When the user pulls up the backrest of our folding wheelchair, a pair of links swings the rear leg out. Design the link; we need 5000 a year.

Its lower end turns on an 8 mm shoulder screw in the rear leg, its upper end on a 12 mm shaft under the seat, 279.7 mm away. The bought bushes are 10 and 14 mm outside, with a 1 mm flange. At the lower end there are 10 mm between the rear leg's face and the screw's head.

With the chair open, the front frame's tube crosses the straight line between the pivots, 148 mm from the lower one. It reaches 11 mm beyond that line on the lower side and 15 mm on the upper side.

Reckon with 600 N in the link, pull or push.

A straight bar would run into the frame tube, so the link is bowed to the lower side, where the tube reaches less far. Its centre line is 25 mm off the straight at 148 mm from the lower pivot. With a width of 21 mm that leaves about 3 mm to the tube.

The bow costs some bending: 600 N × 25 mm = 15 N·m, or 26 MPa in a section of 8 × 21 mm. That is little for 6061-T6. An 8 mm plate with a 1 mm bush flange also fits the 10 mm space, with 1 mm to spare.

All the shape lies in one plane, so it is laser-cut from plate, and the same piece serves left and right. The two holes are reamed afterwards to 10 and 14 mm, because a laser edge is too rough for a pressed bush. The upper end widens to 26 mm round its larger hole.

The model, in build123d:

```python
"""Pull link."""

import math
from build123d import *

CUT = Mode.SUBTRACT


def polar(length, angle, start=(0, 0)):
    return (start[0] + length * math.cos(math.radians(angle)), start[1] + length * math.sin(math.radians(angle)))


def heading(a, b):
    return math.degrees(math.atan2(b[1] - a[1], b[0] - a[0]))


def less(point, origin):
    return (point[0] - origin[0], point[1] - origin[1])


SEAT_SHAFT = (-60, 262)
PULL_PIN = (194, 145)
PLATE = 8


def spot(place, y=0):
    return Vector(place[0], y, place[1])


def rounded(*corners):
    """A face through corners (x, y) or (x, y, radius)."""
    with BuildSketch() as face:
        Polygon(*[c[:2] for c in corners], align=None)
        for corner in corners:
            if len(corner) > 2:
                fillet(face.vertices().sort_by_distance((*corner[:2], 0))[0], corner[2])
    return face.sketch


def discs(d, *centres):
    with BuildSketch() as face:
        with Locations(*(centres or [(0, 0)])):
            Circle(d / 2)
    return face.sketch


def strip(width, *points):
    """A round-ended strip through the points."""
    with BuildSketch() as face:
        for a, b in zip(points, points[1:]):
            with Locations(((a[0] + b[0]) / 2, (a[1] + b[1]) / 2)):
                SlotCenterToCenter(math.dist(a, b), width, rotation=heading(a, b))
    return face.sketch


def along_y(sketch, y0, y1, mode=Mode.ADD):
    """Extrudes a sketch drawn in (x, z)."""
    extrude(Plane.XZ.offset(-y0) * sketch, amount=y1 - y0, dir=(0, 1, 0), mode=mode)


def hole(point, way, d, depth, **work):
    """A hole of finished size d; work: tap (the thread's depth), sink (a countersink's diameter), ream or flat."""
    return {"at": Vector(point), "along": Vector(way).normalized(), "d": d, "depth": depth, **work}


PITCH = {3: 0.5, 4: 0.7, 5: 0.8, 6: 1, 8: 1.25, 10: 1.5}


def drill(holes):
    for h in holes:
        mouth = Plane(h["at"] - h["along"] * 0.01, z_dir=h["along"])
        core = (h["d"] - PITCH[h["d"]] if "tap" in h else h["d"]) / 2
        point = 0 if h.get("flat") else 0.6 * core
        thread = [(h["d"] / 2, 0), (h["d"] / 2, h["tap"]), (core, h["tap"])] if "tap" in h else [(core, 0)]
        sink = [(h["sink"] / 2, 0), (core, h["sink"] / 2 - core)] if "sink" in h else thread
        section = rounded((0, 0), *sink, (core, h["depth"]), (0, h["depth"] + point))
        revolve(Location(mouth) * (Plane.XZ * section), Axis(mouth.origin, mouth.z_dir), mode=CUT)


def through(place, d, thickness=PLATE, **work):
    return hole(spot(place, -thickness / 2), (0, 1, 0), d, thickness + 4, **work)


PULL_HEAD = less(SEAT_SHAFT, PULL_PIN)
PULL_HOLES = [through((0, 0), 10, ream=True), through(PULL_HEAD, 14, ream=True)]


def pull_link_outline():
    way = heading((0, 0), PULL_HEAD)
    with BuildSketch() as link:
        add(strip(21, (0, 0), polar(25, way + 90, polar(148, way)), PULL_HEAD))  # bowed to pass the front tube when open
        add(discs(26, PULL_HEAD))
    return link.sketch


sketch = pull_link_outline()
thickness = PLATE
holes = PULL_HOLES

with BuildPart() as piece:
    along_y(sketch, -thickness / 2, thickness / 2)
    drill(holes)

result = piece.part
```
